Eighty rails a year are wanted to guard the top edges of a robot's hull, one on each side, against the knocks and scrapes of handling outdoors; a worn one must be replaceable. The edge it stands on is 15 mm wide and level for 195 mm either way from the hull's middle, the tray to be guarded beside it runs from 190 mm ahead of the middle to 240 mm behind, and a latch keeper stands 1 mm inboard of the edge. For 87 mm either way from the middle the tray's own side is flush with the edge's inner face, and rises 10 mm above the edge. Someone may lean on the rail anywhere with 500 N.

The tray and the latch keeper leave no room inboard, so the rail is as wide as its edge, 15 mm. It is milled from 6061 bar, 12 mm high and 422 mm long: level with the tray's front end, and 8 mm short of its rear.

That leaves 37 mm overhanging the level edge. A 500 N push on the end gives 18.5 N m; where the level edge ends, and a shallow pocket crosses the rail, the modulus is about 200 mm³ and the stress about 90 MPa. 6061-T6 yields near 275 MPa.

Four M5 screws at 60 and 170 mm either side of the middle hold it, so it can be changed. Their heads sit in counterbores, with 6 mm of metal below, and nothing on top catches a strap or sleeve. The top edges have a 1.5 mm chamfer for the same reason. The overhanging rear end can still catch one from below: the hull slopes away under it, and leaves a gap that opens to 47 mm. Lead straps clear of that end, and keep sleeves away from it while the robot moves. Two pockets, 3 mm deep, lie in the rear half of the top.

The part in build123d (millimetres):

```python
"""Deck rail."""

import math
from collections import namedtuple
from build123d import *

Thread = namedtuple("Thread", "pitch clear head bore button")
THREADS = {2: Thread(0.4, 2.4, 3.8, 4.4, 3.5), 3: Thread(0.5, 3.4, 5.5, 6.5, 5.7), 4: Thread(0.7, 4.5, 7, 8.5, 7.6), 5: Thread(0.8, 5.5, 8.5, 10.5, 9.5), 6: Thread(1, 6.6, 10, 11.5, 10.5),
           8: Thread(1.25, 9, 13, 15, 14), 10: Thread(1.5, 11, 16, 18, 17.5)}
CAP = "ISO4762"
SUNK = "ISO10642"
SUNK_HEAD = 2.24  # ISO 10642: head diameter over thread diameter
CUT = Mode.SUBTRACT
TUB_Y = 121
FRAME_Y = 136
RAIL_X, RAIL_H, RAIL_POCKETS = (-232, 190), 12, ((-216, -180), (-140, -72))


def grid(xs, ys):
    return [(x, y) for x in xs for y in ys]


def both(size, middle=0):
    return middle - size, middle + size


def outline(*corners):
    """A sketch through corners (x, y), (x, y, radius) or (x, y, -chamfer)."""
    spots, turns = [Vector(*c[:2]) for c in corners], []
    for k, corner in enumerate(corners):
        here, size = spots[k], corner[2] if len(corner) > 2 else 0
        back, on = (spots[k - 1] - here).normalized(), (spots[(k + 1) % len(spots)] - here).normalized()
        half = math.radians(back.get_angle(on)) / 2
        leg = size / math.tan(half) if size > 0 else -size
        crown = here + (back + on).normalized() * (size / math.sin(half) - size) if size > 0 else None
        turns.append((here + back * leg, crown, here + on * leg))
    return closed(turns)


def closed(turns):
    with BuildSketch() as sketch:
        with BuildLine():
            for (start, crown, end), following in zip(turns, turns[1:] + turns[:1]):
                if (end - start).length > 1e-6:
                    Line(start, end) if crown is None else ThreePointArc(start, crown, end)
                if (following[0] - end).length > 1e-6:
                    Line(end, following[0])
        make_face()
    return sketch.sketch


def rect(xs, ys, corner=0):
    return outline((xs[0], ys[0], corner), (xs[1], ys[0], corner), (xs[1], ys[1], corner), (xs[0], ys[1], corner))


def prism(sketch, start, end, plane=Plane.XY, mode=Mode.ADD):
    extrude(plane.offset(min(start, end)) * sketch, amount=abs(end - start), dir=plane.z_dir, mode=mode)


def pocket(sketch, start, end, plane=Plane.XY):
    prism(sketch, start, end, plane, CUT)


def rim_edges(builder, z):
    """The outer edges of the flat faces at height z."""
    return [edge for face in builder.faces().filter_by(Plane.XY) if abs(face.center().Z - z) < 1e-3 for edge in face.outer_wire().edges()]


def seats(spots, level, way=1, plane=Plane.XY):
    """Where screw heads bear; way says to which side of the plane the heads stand."""
    return [plane.location * Pos(x, y, level) * Rot(0 if way > 0 else 180, 0, 0) for x, y in spots]


class Screws(namedtuple("Screws", "kind d length grip seats strong", defaults=[False])):
    """A set of screws, which pass through grip before their thread starts. Both pieces take their holes from it. Strong ones are of class 12.9, the others stainless."""

    def moved(self, frame):
        return self._replace(seats=[frame * seat for seat in self.seats])

    def drill(self, d, top, depth):
        with Locations(*[seat * Pos(0, 0, top - depth / 2) for seat in self.seats]):
            Cylinder(d / 2, depth, mode=CUT)

    def clear(self, sink=0):
        """Clearance holes, countersunk or counterbored from sink above the seat."""
        self.drill(THREADS[self.d].clear, 0, self.grip + 0.3)
        if self.kind == SUNK:
            rim = SUNK_HEAD * self.d / 2
            with Locations(*[seat * Pos(0, 0, (sink - rim) / 2) for seat in self.seats]):
                Cone(0, rim + sink, rim + sink, mode=CUT)
        elif sink:
            self.drill(THREADS[self.d].bore, sink, sink)

    def tap(self, through=0):
        """Threads through a wall of that thickness, or blind with the tap drill's run-out."""
        pitch = THREADS[self.d].pitch
        depth = through or math.ceil(self.length - self.grip + 1.5 * pitch)
        self.drill(self.d, 0.1 - self.grip, depth + 0.1)
        if not through:
            self.drill(round(self.d - pitch, 1), -self.grip, depth + 2 * pitch)


RAIL_SCREWS = Screws(CAP, 5, 16, 6, seats(grid((-170, -60, 60, 170), [0]), 6))

with BuildPart() as rail:
    prism(rect(RAIL_X, both((FRAME_Y - TUB_Y) / 2), 3), 0, RAIL_H)
    chamfer(rim_edges(rail, RAIL_H), 1.5)
    for xs in RAIL_POCKETS:
        pocket(rect(xs, both(4.5), 3.2), RAIL_H - 3, RAIL_H)
    RAIL_SCREWS.clear(RAIL_H)

result = rail.part
```
